Between the front bearing and the winding of a small motor, something on the 2.27 mm shaft has to stop the rotor from moving forward, and set its float to 0.2 mm at this end whatever the exact height of the lamination stack. Measured back from the motor's front face, the bearing ends at 2.6 mm and a plastic insulator hub begins at about 4.7 mm; a loose nylon washer, 4.5 mm across and 0.2 thick, lies against the bearing. The load is the 23 g rotor's weight and knocks, at 6,830 rpm, and 500,000 are needed a year.

The stack's height varies from rotor to rotor, so a stop that rested on the insulator would pass that error into the float. This ring is pressed along the shaft to a gauge instead, and stays where friction holds it.

Washer and float use 0.4 mm of the 2.1 mm available. A length of 1.4 mm leaves another 0.3 mm before the insulator, and that gap takes up the variation.

Brass turns, reams and parts quickly from bar, and gives the nylon washer a smooth face to run on. The 2.25 mm bore is 0.02 mm tight on the shaft. The outside is 4 mm, so the ring stays within the washer. Its outer edges are chamfered by 0.25 mm, and a countersink at one end of the bore leads it onto the shaft.

CAD program (build123d, mm):

```python
"""Spacer. Pressed on to a gauge, clear of the insulator: it sets the rotor's end play whatever the height of the stack.
z = 0 is the end toward the washer, 3 mm behind the motor's front face; z runs back to the countersunk end, which goes onto the shaft first."""

from build123d import *

ROTOR_PLAY = 0.2
WASHER_T = 0.2
LEAD_IN = 0.25
CAN_T = 0.9
ROTOR_SEAT = 2.25
MAGNET_L = 20
MAGNET_DEPTH = 4.5
LAMINATION_T = 0.5
LAMINATIONS = 28
INSULATOR_T = 0.8
COIL_BUILD = 2
SPACER_D = 4
SPACER_GAP = 0.3
BEARING_FLANGE_H = 1.7
STACK_L = LAMINATIONS * LAMINATION_T
STACK_DEPTH = MAGNET_DEPTH + (MAGNET_L - STACK_L) / 2
INSULATOR_H = INSULATOR_T + COIL_BUILD
SPACER_DEPTH = CAN_T + BEARING_FLANGE_H + ROTOR_PLAY + WASHER_T
SPACER_L = STACK_DEPTH - INSULATOR_H - SPACER_GAP - SPACER_DEPTH
ON_FLOOR = (Align.CENTER, Align.CENTER, Align.MIN)
outside = SPACER_D
bore = ROTOR_SEAT
length = SPACER_L

with BuildPart() as bush:
    Cylinder(outside / 2, length, align=ON_FLOOR)
    chamfer(bush.edges().filter_by(GeomType.CIRCLE), LEAD_IN)
    with Locations((0, 0, length)):
        CounterSinkHole(bore / 2, bore / 2 + LEAD_IN, length, 90)

result = bush.part
```
